- Closes a robot's round base between its skirt and its deck, and leaves a lidar free to look out.
- Datum: the vertical axis at the deck's underside; y forward, depths downward.
- Lidar: 70 mm in diameter, hanging 41 deep at y = 165. It needs 200 degrees of free view, centred forward.
- To be enclosed: 20 mm posts at (±95, 62) and (±170, -115); tyres out to x = ±212.5, whose tops are 41 deep and rise 9; damper towers at x = ±116 to ±166, y = -26 to -78, whose tops are 4 deep.
- Skirt: radius 266, edge in a plane 61 deep on the axis, falling 3.7 degrees forward.
- Front panel: joint in plan through (0, 249), (±140, 168), (±178, 172), (±215, 208).
- Rear: a battery door 234 wide passes through the full height.
- Screws of 4.2 mm come down through the deck at (±55, 88) and (±180, -148).
- Indoors, in view, wiped daily. No load but its own weight.
- 6,000 a year.

One moulding has to be rim, floor and inner wall at once. ABS with 3 mm walls does it, painted grey.

The inner wall passes in front of the posts and outside the tyres. At the lidar's lower end it still stands at least 23 mm behind the lidar, and at the sides it falls back far enough to leave over 220 degrees of view. Toward the rear it runs out to the rim, where no view is needed, so the gap closes there.

The wall leans 8 degrees and the outer rim 24 degrees, so the piece leaves the mould upward. The floor lies 15 mm above the skirt's edge, and a fine groove runs round it.

At the top, a flange about 20 mm wide lies under the deck. It carries four cored bosses for the screws from above, and the sprue, whose mark the deck hides. Inside the flange the cover is open for posts and suspension. The door's passage, with 0.8 mm of play, cuts the rear open.

CAD program (build123d, mm):

```python
"""Gap cover. Here z runs up from the ground, with the deck's underside at 206, and the front is at -y."""

import math
from build123d import *

WALL = 3
SEAM = 0.3
RIM_TILT = 3.7
RIM = Plane((0, 0, 145), (1, 0, 0), Vector(0, 0, 1).rotate(Axis.X, RIM_TILT))  # the skirt's upper edge
BAND_R, BAND_LEAN, BAND_GAP, GAP_FLOOR, GAP_SEAM_R = 266.3, 24, 0.8, 15, 248
CORE = [(0, -101), (120, -94), (216, -70), (221, 60), (236, 125), (275, 170), (275, 310), (0, 310)]  # the wall behind the lidar
FASCIA_SEAM = [(0, -249), (140, -168), (178, -172), (215, -208), (215, -300), (0, -300)]
POCKET_BLEND = 6
HATCH_WIDTH = 234
HATCH_SILL = 40
HATCH_GAP = 0.8
DECK_Z = 206


def both(points):
    """Each point and its mirror image."""
    return [(side * p[0], *p[1:]) for p in points for side in (1, -1)[:1 + bool(p[0])]]


CORE_BOSSES = both([(55, -88), (180, 148)])
UP = Vector(0, 0, 1)
BACK = Vector(0, 1, 0)


def block(x0, x1, y0, y1, z0, z1):
    return Solid.make_box(x1 - x0, y1 - y0, z1 - z0, Plane((x0, y0, z0)))


def rod(at, way, d, length, draft=0.0, start=0.0):
    """A cylinder from start to length along way; with draft it widens as it goes."""
    plane = Plane(Vector(at) + Vector(way).normalized() * start, z_dir=way)
    if not draft:
        return Solid.make_cylinder(d / 2, length - start, plane)
    return Solid.make_cone(d / 2, d / 2 + (length - start) * math.tan(math.radians(draft)), length - start, plane)


def slab(z0, z1, plane=Plane.XY):
    return block(-420, 420, -420, 420, z0, z1).moved(plane.location)


def tan(angle):
    return math.tan(math.radians(angle))


def whole_outline(half, grow):
    """A polygon from its right half, with its sides moved out by grow."""
    points = [Vector(p) for p in (*half[:-1], *((-x, y) for x, y in half[-2:0:-1]))]
    ways = [(b - a).normalized() for a, b in zip(points, points[1:] + points[:1])]
    grow *= math.copysign(1, sum(a.cross(b).Z for a, b in zip(points, points[1:] + points[:1])))
    return Face(Wire.make_polygon([p + (a + b).cross(UP) / (1 + a.dot(b)) * grow for p, a, b in zip(points, ways[-1:] + ways, ways)]))


def boss(tip, way, length, screw=4.2):
    """A cored boss for a thread-forming screw, from its tip along way into the wall."""
    return rod(tip, way, 2 * screw, length, 0.6) - rod(tip, way, round(0.8 * screw, 1), length + 1, -0.5, -1)


def drilled(points, way, d, depth):
    """Plain holes."""
    return [rod(p, way, d, depth, start=-1) for p in points]


def level(points, z):
    return [Vector(*p, z) for p in points]


def hatch_outline(grow=0.0):
    """The battery hatch as seen from behind; it widens a little upward."""
    x, z = HATCH_WIDTH / 2 + grow, HATCH_SILL - grow
    face = Face(Wire.make_polygon([(2 - x, 150, z), (x - 2, 150, z), (x + 1, 150, 230), (-x - 1, 150, 230)]))
    return Solid.extrude(face.fillet_2d(24 + grow, face.vertices().sort_by(Axis.Z)[:2]), BACK * 170)


def band_body(inset=0.0, low=BAND_GAP):
    r = BAND_R - inset / math.cos(math.radians(BAND_LEAN))
    return Solid.make_cone(r - low * tan(BAND_LEAN), r - 90 * tan(BAND_LEAN), 90 - low, RIM.offset(low))


def core_wall(inset, z0, z1, draft=8):
    def section(z):
        grow = (DECK_Z - z) * tan(draft) - inset
        face = whole_outline(CORE, grow)
        return face.fillet_2d(45 + grow, face.vertices()).outer_wire().moved(Pos(0, 0, z))
    return Solid.make_loft([section(z0), section(z1)], True)


def gap_body(inset=0.0, low=BAND_GAP):
    """The grey band, the floor of the lidar gap and the wall behind it."""
    return band_body(inset, low) & (slab(-60, GAP_FLOOR - inset, RIM) + core_wall(inset, 130, DECK_Z - inset))


def fascia_outline(grow=0.0):
    face = whole_outline(FASCIA_SEAM, grow)
    return Solid.extrude(face.fillet_2d(POCKET_BLEND - grow, [face.vertices().sort_by_distance((*FASCIA_SEAM[0], 0))[0]]), UP * 200)


def core_opening():
    return core_wall(20, DECK_Z - 8, DECK_Z + 5, 1) & rod((0, 0, 150), UP, 2 * 222, 80)


with BuildPart() as cover:
    add(gap_body())
    add(gap_body(WALL, -5).cut(*(boss((x, y, DECK_Z - 16), UP, 20) for x, y in CORE_BOSSES)), mode=Mode.SUBTRACT)
    add(core_opening(), mode=Mode.SUBTRACT)
    add(drilled(level(CORE_BOSSES, DECK_Z), -UP, 3.4, WALL + 1), mode=Mode.SUBTRACT)
    add([fascia_outline(SEAM / 2), hatch_outline(HATCH_GAP)], mode=Mode.SUBTRACT)
    floor = RIM.from_local_coords((0, 0, GAP_FLOOR - 0.5))
    add((rod(floor, RIM.z_dir, 2 * GAP_SEAM_R + 0.8, 1, 20) - rod(floor, RIM.z_dir, 2 * GAP_SEAM_R - 0.8, 1, -20)) - core_wall(-1, 130, DECK_Z), mode=Mode.SUBTRACT)  # a seam runs round the gap's floor

result = cover.part
```
